- Floor pan of a benchtop cooling circulator. It carries everything inside and closes the cabinet from below.
- Datum: middle of the cabinet's front edge, on the bench; x right, y back, z up, in mm. Underside at z = 20.
- Feet: (±90, 60 and 360).
- Compressor: four M6 studs welded to the floor at (±35, 200 and 370).
- Earth: two M4 studs welded to the floor at (−88, 128) and (−85, 112).
- Deck posts: M5 from below at (±70, 150 and 400). Accumulator: M6 at (−80, 186).
- Bulkhead: its foot lies on the floor; M4 from below at (±30, 10).
- Side panels: inner faces x = ±109; sills under the floor from y = 80 to 340; M4 at (±99, 110 and 310).
- Rear panel: inner face y = 417.5; M4 at x = ±45, z = 31. Its side edges are folded forward to y = 406, at x = ±(93.5 to 95).
- Grille: two toes drop in at x = ±(77.5 to 79.5), y = 5 to 11. Its heels stand just behind them.
- 34 kg full; lifted with up to 200 N at each sill.
- Fingers kept out at the corners. Indoor use, coolant spills. 1,000 a year.

Standing full, the unit puts 34 × 9.81 / 4 = 83 N on each foot on average, and more on the rear ones, because the compressor and the tank stand behind the middle. When it is lifted, each sill pushes up with 200 N / 260 mm = 0.8 N per mm of edge. I fold the pan from 1.5 mm DC01, laser cut, and powder coat it against spills. The compressor's studs and the earth studs are welded to the bare sheet first and masked from the powder, so that the pan is surely earthed. They are separate parts, which the program leaves out.

Flanges along both sides and the rear stand 18 mm high and stiffen the floor. The rear one also takes the rear panel's screws. The front edge stays flat, because the bulkhead's foot and the grille's heels stand there.

The side flanges' outer faces are at x = ±108.5, which leaves 0.5 mm to each side panel for bending error and paint. These flanges stop before the cabinet's round corners, so the floor itself runs on into the corners to keep fingers out. At the rear it stops at x = ±92, clear of the rear panel's folded edges. The quarter-round gap outside them has a radius of 14 mm and lets in 2 × 14 / (1 + √2) = 11.6 mm at most, only 0.4 mm less than a 12 mm test finger.

The toes drop into slots of 5 × 7 mm, with 0.5 mm free in front and behind. Clearance holes are 5 mm for M4, 6 mm for M5 and 7 mm for M6, so that coated parts can be shifted into line. The feet, the side panels and the rear panel are screwed into M4 clinch nuts, which are pressed into 5.4 mm holes in the pan.

CAD program (build123d, mm):

```python
"""Base."""

from math import radians, tan
from build123d import *

WIDTH, DEPTH, FLOOR, TOP, CORNER_R = 220, 420, 20, 480, 15
SKIN = 1
SHEET = 1.5
SEAM_X = 80
SEAM = 1
FIT = 0.5
SIDE_X, PANEL_X, BASE_TOP, REAR_Y = WIDTH / 2, SEAM_X - SEAM / 2, FLOOR + SHEET, DEPTH - SKIN
FASCIA_LOW = 355.5
FLANGE = 18
BULKHEAD_Y = 22
REAR_INSIDE = REAR_Y - SHEET
TAB_X = 70
TAB_Z = (31, 340)
TOE = (5, 11)
GRILLE_T = 2
FEET = [(x, y) for x in (-90, 90) for y in (60, DEPTH - 60)]
M4_WIDE = 5
M5_CLEAR = 6
M6_CLEAR = 7
CLINCH_HOLE = 5.4
CORE_AT, TUBES, TUBE_PITCH, FLAT_TUBE = Vector(0, 39, 142), 20, 10, (20, 2)
FIN_H = TUBE_PITCH - FLAT_TUBE[1]
CORE_Z = (TUBES * TUBE_PITCH + FIN_H) / 2
SHROUD_Y = 78
SHROUD_SCREW = (30, 68)
FAN_FLANGE = 4
FAN_HOLES = 124
FAN_Z = 125
DECK_Z = 210
POSTS = [(x, y) for x in (-70, 70) for y in (150, 400)]
FOAM = 15
ACCUMULATOR_AT = Vector(-80, 186, BASE_TOP + FOAM)
X, Y, Z = Vector(1, 0, 0), Vector(0, 1, 0), Vector(0, 0, 1)
CUT = Mode.SUBTRACT
SIDES = {"Right side-1": 1, "Left side-1": -1}
PANEL_FIXINGS = [
    *[(side, "Base-1", (s * 99, y, FLOOR - SKIN), -Z, SKIN + SHEET) for side, s in SIDES.items() for y in (110, 310)],
    *[(side, "Bulkhead-1", (s * TAB_X, BULKHEAD_Y - SKIN, z), -Y, 2 * SKIN) for side, s in SIDES.items() for z in TAB_Z],
    *[(side, "Rear panel-1", (s * 86.5, DEPTH, z), Y, SKIN + SHEET) for side, s in SIDES.items() for z in (60, 250, 440)],
    *[("Top cover-1", "Rear panel-1", (x, DEPTH, TOP - 11), Y, SKIN + SHEET) for x in (-55, 55)],
    *[("Rear panel-1", host, (x, REAR_Y, z), Y, 2 * SHEET) for host, z in (("Base-1", FLOOR + 11), ("Deck-1", DECK_Z - 11)) for x in (-45, 45)],
    *[("Base-1", "Bulkhead-1", (x, 10, FLOOR), -Z, SKIN + SHEET) for x in (-30, 30)],
    *[("Fascia-1", "Bulkhead-1", (x, 31, FASCIA_LOW + SKIN), Z, 2 * SKIN) for x in (-35, 35)],
    *[(plate, "Shroud-1", (s * SHROUD_SCREW[0], SHROUD_SCREW[1], CORE_AT.Z + up * (CORE_Z + SHEET)), Z * up, SKIN + SHEET)
      for plate, up in (("End plate-1", 1), ("End plate-2", -1)) for s in (-1, 1)]]
FAN_FIXINGS = [("Fan frame-1", "Shroud-1", (s * FAN_HOLES / 2, SHROUD_Y + FAN_FLANGE, FAN_Z + up * FAN_HOLES / 2), Y, FAN_FLANGE + SKIN)
               for s in (-1, 1) for up in (-1, 1)]
FOOT_FIXINGS = [("Foot", "Base-1", (x, y, FLOOR - 6), -Z, 6 + SHEET) for x, y in FEET]
FIXINGS = PANEL_FIXINGS + FAN_FIXINGS + FOOT_FIXINGS


def at(point, way=Z):
    """The place whose z axis leaves a point along a way."""
    return Plane(point, x_dir=Y if Vector(way).X else X, z_dir=way).location


def bent(radius, *points):
    """Straight runs through the points, with a bend at each corner."""
    here, *rest = map(Vector, points)
    with BuildLine() as line:
        for corner, beyond in zip(rest, rest[1:]):
            a, b = (corner - here).normalized(), (beyond - corner).normalized()
            setback = radius * tan(radians(a.get_angle(b) / 2))
            run = Line(here, corner - a * setback)
            here = TangentArc(run @ 1, corner + b * setback, tangent=a) @ 1
        Line(here, rest[-1])
    return line.wire()


def folded(plane, path, span, t=SKIN, radius=None):
    """Sheet folded along a middle line, between two offsets of the plane."""
    with BuildPart() as p:
        with BuildSketch(plane.offset(span[0])):
            trace(bent(radius or 1.5 * t, *path), t)
        extrude(amount=span[1] - span[0], dir=plane.z_dir)
    return p.part


def pierce(places, d, reach=5):
    """Round holes through the wall at each place of the piece being built."""
    with Locations(*places):
        Cylinder(d / 2, 2 * reach, mode=CUT)


def fixing_holes(copy):
    for held, host, point, way, grip in FIXINGS:
        if copy == held:
            pierce([at(point, way)], M4_WIDE)
        if copy == host:
            pierce([at(point, way) * Pos(0, 0, -grip)], CLINCH_HOLE)


x, y, z, rim = SIDE_X - SKIN - FIT - SHEET / 2, REAR_INSIDE - SHEET / 2, FLOOR + SHEET / 2, FLOOR + FLANGE
with BuildPart() as p:
    add(folded(Plane.ZX, [(rim, -x), (z, -x), (z, x), (rim, x)], (BULKHEAD_Y + SKIN, DEPTH - CORNER_R), SHEET))
    add(folded(Plane.YZ, [(0, z), (y, z), (y, rim)], (-PANEL_X, PANEL_X), SHEET))
    with BuildSketch(Plane.XY.offset(FLOOR)):  # the floor runs on into the corners, to keep fingers out
        with Locations((0, DEPTH / 2)):
            RectangleRounded(2 * x + SHEET, DEPTH - 2 * (SKIN + FIT), CORNER_R - SKIN - FIT)
        Rectangle(2 * (x - 3 * SHEET), 2 * (BULKHEAD_Y + SKIN), mode=Mode.INTERSECT)
        with Locations((0, DEPTH - CORNER_R)):
            Rectangle(2 * (SIDE_X - CORNER_R - 2 * SHEET), CORNER_R)
    extrude(amount=SHEET)
    with Locations(*[(s * PANEL_X, sum(TOE) / 2, z) for s in (-1, 1)]):  # notches for the grille's toes
        Box(2 * (GRILLE_T + FIT), TOE[1] - TOE[0] + 2 * FIT, SHEET, mode=CUT)
    pierce([ACCUMULATOR_AT - Z * FOAM], M6_CLEAR)
    pierce([(*spot, z) for spot in POSTS], M5_CLEAR)
    fixing_holes("Base-1")

result = p.part
```
